We need the piston of a single-acting gripper cylinder: 16 mm bore, anodised aluminium, 0.3 to 0.7 MPa from behind, 11.5 mm stroke. The datum is its rear face, which rests on the cylinder's floor.

It carries a bought U-cup seal, 16 x 10 x 2.55 mm, lips to the rear, and a split guide ring, 16 x 12.9 x 2.4 mm. A return spring, 13.5 mm outside and 0.8 mm wire, bears on its front and must stay centred.

Ahead of it sits a hardened wedge whose rear face lies at 13.7 mm. The wedge offers a 6 mm pilot bore, 2 mm deep, then an M5 thread down to 10.2 mm from that face. The joint passes 141 N of thrust forward and is tightened to 1 N m from the rear, with the cylinder off. The spring needs its seat no further forward than 8 mm. Make 1,000 a year.

Only the seal and the guide ring should touch the bore, so the lands are 15.7 mm, which leaves 0.15 mm a side. That frees the choice of metal, and brass C360 turns quickly and cleanly from bar.

The seal sits at the rear, where a fitter reaches it first, and the guide ring ahead of it. With 0.8 mm lands between and beside the grooves, the head is 7.7 mm long.

An 11.4 mm neck centres the spring, whose inside is 11.9 mm. The neck's end face pushes the wedge, so thrust does not pass through the thread. A 5.98 mm pilot centres the wedge, and an M5 stud only holds it on. At 1 N m the stud's 3.9 mm relief sees roughly 1,000 N / 12 mm² = 83 MPa.

A broached socket for a 4 mm key opens to the rear. The drilling behind it gives the broach's chips room, and the hexagon's corners still leave 2.7 mm of wall under the seal groove.

The part in FreeCAD (millimetres):

```python
"""Piston."""

import math
import FreeCAD as App
import Part
from FreeCAD import Vector

BREAK = 0.3  # chamfer of edges and lead-ins
PISTON_D, LAND = 15.7, 0.8  # only the seal and the guide ring touch the bore
SEAL_ID = 10
SEAL_GROOVE_W = 2.8
RING_ID, RING_GROOVE_W = 12.9, 2.5  # groove for a 2.5 x 1.55 guide strip, ISO 10766
NECK_D, NECK_L = 11.4, 6  # centres the return spring
PILOT_D, PILOT_PLAY, PILOT_L = 6, 0.02, 1.5  # centres the wedge
STUD_D = 5
STUD_L = 7.5
STUD_NECK_D, STUD_NECK_L = 3.9, 1.3  # thread relief
KEY_AF, KEY_DRILL_D, SOCKET_L, SOCKET_DRILL_L = 4, 4.1, 4, 5  # socket for an ISO 2936 key
SEAL_GROOVE_END = LAND + SEAL_GROOVE_W
RING_GROOVE_Z = SEAL_GROOVE_END + LAND
PISTON_L = RING_GROOVE_Z + RING_GROOVE_W + LAND
NECK_Z = PISTON_L + NECK_L
DRILL_POINT = 118


def point_length(d):
    """Length of a twist drill's point."""
    return d / 2 / math.tan(math.radians(DRILL_POINT / 2))


def turned(*points):
    """Solid of revolution about Z from the (radius, z) points of its profile."""
    profile = [Vector(r, 0, z) for r, z in points]
    face = Part.Face(Part.makePolygon(profile + profile[:1]))
    return face.revolve(Vector(0, 0, 0), Vector(0, 0, 1), 360)


pilot_r, pilot_end = (PILOT_D - PILOT_PLAY) / 2, NECK_Z + PILOT_L
stud_end = pilot_end + STUD_L
piston = turned(
    (0, 0), (PISTON_D / 2 - BREAK, 0), (PISTON_D / 2, BREAK),
    (PISTON_D / 2, PISTON_L - BREAK), (PISTON_D / 2 - BREAK, PISTON_L), (NECK_D / 2, PISTON_L),
    (NECK_D / 2, NECK_Z - BREAK), (NECK_D / 2 - BREAK, NECK_Z), (pilot_r, NECK_Z),
    (pilot_r, pilot_end - BREAK), (pilot_r - BREAK, pilot_end), (STUD_NECK_D / 2, pilot_end),
    (STUD_NECK_D / 2, pilot_end + STUD_NECK_L), (STUD_D / 2, pilot_end + STUD_NECK_L),
    (STUD_D / 2, stud_end - (STUD_D - STUD_NECK_D) / 2), (STUD_NECK_D / 2, stud_end), (0, stud_end))

# Grooves for the seal and the guide ring
for root, z, width in (SEAL_ID, LAND, SEAL_GROOVE_W), (RING_ID, RING_GROOVE_Z, RING_GROOVE_W):
    outer = (root + PISTON_D) / 2
    piston = piston.cut(turned((root / 2, z), (outer, z), (outer, z + width), (root / 2, z + width)))

# Socket by which the piston is screwed into the wedge, with chip room behind it
piston = piston.cut(turned(
    (0, 0), (KEY_DRILL_D / 2 + BREAK, 0), (KEY_DRILL_D / 2, BREAK), (KEY_DRILL_D / 2, SOCKET_DRILL_L),
    (0, SOCKET_DRILL_L + point_length(KEY_DRILL_D))))
key_r = KEY_AF / 2 / math.cos(math.radians(30))
corners = [Vector(key_r * math.cos(math.radians(60 * i)), key_r * math.sin(math.radians(60 * i)), 0)
           for i in range(6)]
hexagon = Part.Face(Part.makePolygon(corners + corners[:1]))
piston = piston.cut(hexagon.extrude(Vector(0, 0, SOCKET_L)))

result = piston
Part.show(result)
```
